When a pool robot is lifted out, the water in its tray has to leave through the floor; while it works, the same drain must not let water in. Design the valve under the drain. Datum: midway between its two fixing holes, on the underside of the floor.
- Fixing holes: 3 mm, 36 mm apart, through a floor 3.4 mm thick. Both sides can be reached at assembly.
- Drain: three slots, each 44 × 6 mm, parallel to the line of the holes, at 12, 20 and 28 mm from it.
- In use, suction of up to 2 kPa inside the tray pulls the valve shut. Out of the water, a few centimetres of water must open it.
- The pool's floor is 13 mm below.
- Chlorinated water. 100,000 a year; no tools or screws to fit it.

A few centimetres of water give well under 1 kPa, so the valve has to be limp: a silicone sheet 1 mm thick that hangs from one edge. Silicone also stands the chlorine.

The sheet is 52 × 40 mm and overlaps the slots by 4 mm at both ends and at the free edge. The slots are only 6 mm wide, so suction lays it flat on the floor and doesn't draw it in.

Two nibs on the fixed edge replace screws. Each has a 3 mm neck as long as the floor is thick, a shoulder 4 mm across, and a tapered tail to pull it through from inside. The tail is 15 mm long: it narrows to 2.5 mm across over the first 3.5 mm and runs on at that thickness, so that 9 mm stand out inside to grip when the taper meets the hole. A plain taper 3.5 mm long, down to 1.6 mm across, would jam in the hole with its tip still 1.4 mm short of the floor's inner face. Pressing in a mould forms sheet and nibs together, and the soft shoulders strip out of the cavity.

CAD program (FreeCAD, mm):

```python
"""Drain flap. Hangs under the floor by two nibs: suction shuts it, the weight of the water opens it.

The origin lies on the floor's underside, 16 mm from the midpoint between the fixing holes, toward the drain (-y); z points up.
"""

import FreeCAD as App
import Part
from FreeCAD import Vector

WALL = 3.4
VALVE_T = 1
DRAIN_L = 44
NIB_Y = 16
NIB_PITCH = 36
NIB_D = 3
TAIL_D = 2.5
TAIL_L = 15  # reaches through the floor, to be gripped from inside


def copies(shape, places):
    return [shape.translated(Vector(x, y, 0)) for x, y in places]


nib = Part.makeCylinder(NIB_D / 2, WALL).multiFuse([
    Part.makeCylinder(NIB_D / 2 + 0.5, 0.5, Vector(0, 0, WALL)),
    Part.makeCone(NIB_D / 2 + 0.5, TAIL_D / 2, 3.5, Vector(0, 0, WALL + 0.5)),
    Part.makeCylinder(TAIL_D / 2, TAIL_L - 3.5, Vector(0, 0, WALL + 4)),
])

flap = Part.makeBox(DRAIN_L + 8, 40, VALVE_T, Vector(-(DRAIN_L + 8) / 2, 1 - 40 / 2, -VALVE_T))
flap = flap.makeFillet(5, [e for e in flap.Edges if e.BoundBox.ZLength > VALVE_T / 2])
flap = flap.multiFuse(copies(nib, [(-NIB_PITCH / 2, NIB_Y), (NIB_PITCH / 2, NIB_Y)]))

result = flap.removeSplitter()
Part.show(result)
```
